Needed: the piece that hangs a vehicle's front castor beam on its pivot pin. Sixty a year, indoors. Measure from the pin's axis, which runs fore and aft.
- Above: the flat underside of the beam, 25 mm up. The beam is 26 mm wide for 45 mm either side of the middle and widens beyond that.
- Pin: 16 mm shank with a 32 mm collar against one face, an M16 nut and a 30 mm washer against the other. The shank can grip 15 to 18 mm.
- The axis must be parallel to the vehicle's length and to the castors' seats.
- Load: up to 1,410 N vertically in braking, acting up to 30 mm fore or aft of this piece's middle plane. The beam brings 710 N from each side, 154.5 mm out.
- The floor is 75 mm below the axis; keep at least 40 mm clear of it.

Because the castors trail, the load tries to fold this piece sideways: 1,410 N x 30 mm = 42 N m at its joint with the beam. Thickness answers that. In 15.88 mm S235 the fillet welds on its two faces are about 16 mm apart, so the moment pulls on one and pushes on the other with 2.66 kN. Each also takes half of the 1,410 N as a pull, so the worse one carries 3.37 kN over 150 mm, or 22 N/mm.

It is laser cut. The upper edge is 150 mm long to spread the load along the beam, and the ends are only 14 mm high, because bending falls off outward. Round the pin it reaches 22 mm below the axis, which backs the collar and leaves 14 mm under the hole. Bearing pressure is 1,410/(16 x 15.88) = 5.5 MPa.

The laser leaves the pin's hole out. It is drilled and reamed to 16 mm H7 after welding, located from the castors' seats, since welding would pull a finished hole out of line, and a reamer alone follows the hole that it finds. A 0.5 mm chamfer leads the pin in.

CAD program (CadQuery, mm):

```python
"""Beam web. About its pin's hole; its long edge is welded under the cross beam."""

import cadquery as cq

LEAD_IN = 0.5  # chamfer of the pin's hole
CASTOR_H = 100
WHEEL_D = 150
AXLE_Z = WHEEL_D / 2
SHANK_D = 16
SEAT_R = 6
WEB_T, WEB_L, WEB_END_H, WEB_FOOT = 15.88, 150, 14, 44  # the web under the cross beam, which holds its pin
TAIL_TOP = CASTOR_H - AXLE_Z

tip, foot, end = WEB_L / 2, WEB_FOOT / 2, TAIL_TOP - WEB_END_H
web = (
    cq.Workplane("XY")
    .polyline([(tip, TAIL_TOP), (-tip, TAIL_TOP), (-tip, end), (-foot, -foot), (foot, -foot), (tip, end)])
    .close()
    .extrude(WEB_T)
    .edges("|Z and (not >Y)")
    .fillet(SEAT_R)
    .faces(">Z")
    .workplane(origin=(0, 0, WEB_T))
    .cskHole(SHANK_D, SHANK_D + 2 * LEAD_IN, 90)  # H7
)

result = web
```
